Job: the wall between the core of a folding knife's handle and a blade joint. One face is glued to the core. A hardened tang and its spring rub on the other.

From the front lower corner, x toward the butt and y up from the back, the core's outline is (0, 0), (95.2, 0), (94, 15.5), (0, 13) with 0.5 mm corners. The wall finishes flush with it. It locates three pins: 3.45 mm at (5.5, 8), on which the blade turns, 2.46 mm at (40, 2.8) and 1.96 mm at (87.5, 5).

When the user leans on the knife, the pin at x = 40 pushes toward the butt with 345 N on this wall, and the pin at x = 5.5 pushes toward the front with 335 N. There is up to 1.6 mm for the thickness.

Expect rain and plant sap, and only an occasional wipe with oil. Yearly need: 4,000.

Two pins pull this wall in opposite directions, so bearing in the holes sets its thickness. In 1.2 mm sheet the 2.46 mm pin bears with 345 / (2.46 × 1.2) = 117 MPa. Annealed 430 stainless yields near 280 MPa, and it stands up to sap without a coating.

The outline is the core's own, laser-cut; at 4,000 a year a blanking die would not pay for itself. The laser leaves a rough bore, so the three holes are drilled and reamed in a jig to 3.5, 2.5 and 2.0 mm. That gives each pin about 0.05 mm of slip and keeps the pitch alike from plate to plate, which a long pin through several plates depends on.

The hole at x = 40 lies nearest an edge, with 1.55 mm of metal between it and the back. Tumbling takes off the burrs that would score the tang or hold the sheet off its glue.

CAD program (FreeCAD, mm):

```python
"""Liner."""

import FreeCAD as App
import Part
from FreeCAD import Vector

LENGTH, FRONT_DEPTH, BUTT_DEPTH, BUTT_RAKE, CORNER_R = 94, 13, 15.5, 1.2, 0.5
LINER_T = 1.2
PIVOT = (5.5, 8)
REAR = (87.5, 5)
PIVOT_HOLE = 3.5
PIN_HOLE = 2.5
REAR_HOLE = 2
CENTRE = (40, 2.8)  # fulcrum of the springs, which also takes the thrust of the open stop
SIDE_VIEW = [(0, 0), (LENGTH + BUTT_RAKE, 0), (LENGTH, BUTT_DEPTH), (0, FRONT_DEPTH)]
LINER_HOLES = [(PIVOT, PIVOT_HOLE), (REAR, REAR_HOLE), (CENTRE, PIN_HOLE)]

outline = Part.makePolygon([Vector(x, y, -LINER_T / 2) for x, y in SIDE_VIEW + SIDE_VIEW[:1]])
plate = Part.Face(outline).extrude(Vector(0, 0, LINER_T))
corners = [e for e in plate.Edges if e.BoundBox.ZLength > LINER_T / 2]
plate = plate.makeFillet(CORNER_R, corners)
for (x, y), d in LINER_HOLES:
    plate = plate.cut(Part.makeCylinder(d / 2, 2 * LINER_T, Vector(x, y, -LINER_T)))

result = plate
Part.show(result)
```
